This short beam joins the end of a telescopic camera arm to the bracket that carries the camera head. Both neighbours end in a flange of 56 × 78 mm, from which a plug of 50.6 × 72.6 mm stands out by 25 mm; the flanges face each other 287 mm apart. Each plug has M5 threads in both sides, 12 mm from its flange and 24 mm above and below the centre. The head with its camera weighs 12 kg and hangs 60 mm beyond the front flange. The beam should be as light as it can, because every gram here needs two in the counterweight. It is used in all weathers, 150 a year.

A closed box resists bending and the head's twist with the least mass, and the two plugs call for a hollow end anyway. I use an extruded 6061-T6 section of 56 × 78 mm with 2.5 mm walls. It lies flush with the flanges and leaves 0.2 mm round each plug.

The largest moment is at the rear flange: 118 N × 347 mm = 41 N m, which gives 41,000 / 14,400 = 3 N/mm². The wall is there for handling, for screw heads to bear on and for stiffness, not for strength.

The tube is sawn square to 287 mm, so that its ends bear on the flanges. A jig places eight 5.5 mm holes, four at each end, for the M5 screws into the plugs. Nothing is welded, so the temper stays and a dented tube can be changed with a hex key.

The part in OpenSCAD (millimetres):

```openscad
// Nose tube. x points to the rear and z up; the origin is on the arm's tilt axis, 768 mm behind the rear flange and 29 mm above the tube's centre.

$fn = 96;

CLEAR = 5.5;  // M5
AXIS_Z = -29;
INNER = [56, 78, 2.5, 2.5];  // width, height, wall, side wall
INNER_FRONT = -736;
PLUG_SCREW_Z = 24;
SOCKET_L = 24;
TONGUE_FLANGE = 8;
JOINT_SCREW = 12;
NOSE_REAR = INNER_FRONT - SOCKET_L - TONGUE_FLANGE;
NOSE_FRONT = -1055;
SIDES = [-1, 1];
eps = 0.1;

module box_section(width, height, wall, side_wall) {
    difference() {
        offset(r = wall) offset(delta = -wall)
            square([width, height], center = true);
        square([width - 2 * side_wall, height - 2 * wall], center = true);
    }
}

// Clearance holes through both flanks
module plug_screws(tube, x) {
    for (s = SIDES)
        translate([x, 0, AXIS_Z + s * PLUG_SCREW_Z])
            rotate([90, 0, 0])
                cylinder(d = CLEAR, h = tube[0] + 2 * eps, center = true);
}

module tube_length(tube, front, rear) {
    translate([front, 0, AXIS_Z])
        rotate([90, 0, 90])
            linear_extrude(height = rear - front)
                box_section(tube[0], tube[1], tube[2], tube[3]);
}

module nose_tube() {
    difference() {
        tube_length(INNER, NOSE_FRONT, NOSE_REAR);
        plug_screws(INNER, NOSE_FRONT + JOINT_SCREW);
        plug_screws(INNER, NOSE_REAR - JOINT_SCREW);
    }
}

nose_tube();
```
